Needed: a removable lid over a survey drone's avionics, which also carries two antennas, the arming switch and a status lamp. 100 a year, used outdoors.

Datum: hub centre in the plane of the shells' rim; x right as seen from in front of the nose, y aft, z up, in mm.
- Rim outline: 154 wide at the hub, narrowing to 86 at y 113; the nose reaches y -165.
- M3 threads in the rim at (±71.5, ±55), (0, 107.5) and (0, -157.5). The shells are sintered, so their positions scatter.
- Shoulder of the shell beside the hub, level with the rim, out to x 88: its top spans y ±25 at x 77 and y ±22 at x 88.
- Flight controller on soft pads: 38 x 50 at the centre, top at z 2.6.
- Two radio modules: 52 x 36 at y ±70, tops at z 3.
- Antenna jacks at (76, -14) and (70, 105): 6.35 thread, grip a 2 mm panel. The antennas stand 67 tall and get knocked.
- Switch: M16 at (52, -33), flange 18.
- Lamp: 5 diameter, visible from the +x side.

A wide, shallow lid with local thick spots suits sintered PA12, which needs no mould at this volume. The wall is 1.8 mm, and four ribs across the roof stiffen it.

The flat roof is 7 mm above the rim and clears the radio modules by 2.2 mm. The flight controller moves on its pads and has plugs, so a raised panel gives it 5.1 mm.

A tall antenna levers on its jack. Round both jacks the nylon is therefore 5.5 mm thick, with an 11 mm pocket from below that leaves the 2 mm panel for the jack to grip. Beside the front jack the lamp's pocket cuts into this thickness and leaves 2.8 mm. The front jack stands on a small box that overhangs the side, and the lamp looks out of its flank. The box is open below, and the shell's shoulder closes it. The shoulder narrows outward, so the box's front wall is 6 mm thick and laps the shoulder's edge by at least 0.5 mm; a wall of 2 mm, like the others, leaves a gap at the front corner, 9 mm long and over 3 mm wide, that lets spray in. The rear one sits on a rounded ear.

The screw holes are 3.6 mm, which takes up the scatter of sintered parts. The heads are sunk, with 3 mm of nylon under them.

CAD program (FreeCAD, mm):

```python
"""Top cover. Chamfered lid with a raised panel over the flight controller, the front antenna's box and the rear antenna's ear. Here z counts from the ground: the brief's z 0 is RIM_Z, 452."""

import FreeCAD as App
import Part
from FreeCAD import Vector

SHEET_T = 2
BELLY_Z = 325
SHELL_Z = BELLY_Z + SHEET_T
RIM_Z, TOP_Z, HATCH_Z, WALL = 452, 459, 461.5, 1.8
REAR_Y = 113
HUB_SIDE, HUB_CORNER, HUB_END = 77, 93.5, 43
NOSE = [
    (SHELL_Z, -141, (38, -139.5), (56, -132)),
    (343, -142, (17, -141), (55, -131)),
    (400, -143, (17, -142), (55, -131)),
    (422, -158, (26, -153), (48, -127)),
    (RIM_Z, -165, (52, -155), (49, -125)),
]
RIDGE_HALF = 6  # flat along the ridge
INSERT_BOSS = 9
BODY_RIM, NOSE_RIM = [(x, y) for x in (-71.5, 71.5) for y in (-55, 55)] + [(0, 107.5)], [(0, -157.5)]
RIM_HOLES = BODY_RIM + NOSE_RIM
RIM_HOLE_D = 3.6  # ISO 273 coarse for M3, as cover and shells are sintered
ROOF_RIBS, RIB_H = (-125, -97, 42, 95), 3
HATCH, HATCH_Y = (70, 120), -5
MAST_AT, MAST_Z, EAR_AT, EAR_R = (76, -14), 463, (70, 105), 10  # the two upright antennas
EAR_T, JACK_ROOM = 5.5, 11  # thickness round their jacks
MAST_BOX, LAMP_Y, LAMP_Z = (24, 28), -7, 457
MAST_FRONT = 6  # the box's front wall, which laps the edge of the shell's shoulder; its other walls are 2
SWITCH_AT = (52, -33)
SWITCH_D = 16
SMA_HOLE = 6.6
SMA_PANEL = 2


def outline(points, z, inset=0):
    """A polygon at a height, drawn in by inset; its points run anticlockwise."""
    corners = [Vector(x, y, z) for x, y in points]
    up = Vector(0, 0, 1)
    drawn = []
    for i, corner in enumerate(corners):
        n1 = up.cross(corner - corners[i - 1]).normalize()
        n2 = up.cross(corners[(i + 1) % len(corners)] - corner).normalize()
        drawn.append(corner + (n1 + n2) * (inset / (1 + n1.dot(n2))))
    return Part.makePolygon(drawn + [drawn[0]])


def both_sides(points):
    """The whole outline from its half on +x."""
    return list(points) + [(-x, y) for x, y in reversed(points) if x]


def rounded_box(size, at, z, height, radius):
    """A block centred on a point, its upright edges rounded."""
    box = Part.makeBox(size[0], size[1], height, Vector(at[0] - size[0] / 2, at[1] - size[1] / 2, z))
    return box.makeFillet(radius, [e for e in box.Edges if e.BoundBox.ZLength > height / 2])


def bore(shape, points, d, z, depth):
    """Flat-bottomed holes that go down from a height into the piece."""
    return shape.cut([Part.makeCylinder(d / 2, depth, Vector(x, y, z - depth)) for x, y in points])


RIM_PLAN = both_sides([(RIDGE_HALF, NOSE[-1][1]), NOSE[-1][2], (NOSE[-1][3][0], -109.5), (HUB_SIDE, -HUB_CORNER), (HUB_SIDE, HUB_CORNER), (HUB_END, REAR_Y)])

part = Part.makeLoft([outline(RIM_PLAN, z, inset) for z, inset in ((RIM_Z, 0), (RIM_Z + 3, 0), (TOP_Z, 5))], True, True)
panel = both_sides([(HATCH[0] / 2 - 12, HATCH_Y - HATCH[1] / 2), (HATCH[0] / 2, HATCH_Y - HATCH[1] / 2 + 16), (HATCH[0] / 2, HATCH_Y + HATCH[1] / 2)])
part = part.fuse(Part.makeLoft([outline(panel, TOP_Z, -3), outline(panel, HATCH_Z)], True, True))
part = part.fuse(rounded_box(MAST_BOX, MAST_AT, RIM_Z, MAST_Z - RIM_Z, 3)).removeSplitter()

# The room inside
room = Part.makeLoft([outline(RIM_PLAN, z, inset) for z, inset in ((RIM_Z, WALL), (RIM_Z + 2.2, WALL), (TOP_Z - WALL, 5.6))], True, True)
room = room.fuse(Part.Face(outline(panel, RIM_Z, 1)).extrude(Vector(0, 0, HATCH_Z - WALL - RIM_Z))).removeSplitter()
room = room.cut([
    Part.makeBox(2 * HUB_SIDE, WALL, 2 * RIB_H, Vector(-HUB_SIDE, y - WALL / 2, TOP_Z - WALL - RIB_H + 0.2))
    for y in ROOF_RIBS
])
part = part.cut(room)

part = part.cut(rounded_box(
    (MAST_BOX[0] - 4, MAST_BOX[1] - 2 - MAST_FRONT),
    (MAST_AT[0], MAST_AT[1] + (MAST_FRONT - 2) / 2),
    RIM_Z, MAST_Z - EAR_T - RIM_Z, 1,
))
part = part.cut(Part.makeBox(8, 6.4, LAMP_Z + 3.2 - RIM_Z, Vector(MAST_AT[0] + MAST_BOX[0] / 2 - 2 - 8, LAMP_Y - 3.2, RIM_Z)))

ear_end = Vector(EAR_AT[0], EAR_AT[1], TOP_Z)
ear_root = ear_end - Vector(10, 18, 0)
along = (ear_end - ear_root).normalize() * EAR_R
across = Vector(-along.y, along.x, 0)
ear = Part.Wire([
    Part.LineSegment(ear_root - across, ear_end - across).toShape(),
    Part.Arc(ear_end - across, ear_end + along, ear_end + across).toShape(),
    Part.LineSegment(ear_end + across, ear_root + across).toShape(),
    Part.Arc(ear_root + across, ear_root - along, ear_root - across).toShape(),
])
part = part.fuse(Part.Face(ear).extrude(Vector(0, 0, -EAR_T))).removeSplitter()

for at, top in ((MAST_AT, MAST_Z), (EAR_AT, TOP_Z)):
    part = bore(part, [at], JACK_ROOM, top - SMA_PANEL, top - SMA_PANEL - RIM_Z)
part = part.fuse([Part.makeCylinder(INSERT_BOSS / 2, TOP_Z - RIM_Z - 1, Vector(x, y, RIM_Z)) for x, y in RIM_HOLES]).removeSplitter()
part = bore(part, RIM_HOLES, 6.4, TOP_Z, TOP_Z - RIM_Z - 3)
part = bore(part, RIM_HOLES, RIM_HOLE_D, TOP_Z, TOP_Z - RIM_Z)
part = bore(part, [MAST_AT, EAR_AT], SMA_HOLE, MAST_Z, MAST_Z - RIM_Z)
part = bore(part, [SWITCH_AT], SWITCH_D + 0.3, TOP_Z, WALL)
part = part.cut(Part.makeCylinder(5.1 / 2, 3, Vector(MAST_AT[0] + MAST_BOX[0] / 2, LAMP_Y, LAMP_Z), Vector(-1, 0, 0)))

result = part.removeSplitter()
Part.show(result)
```
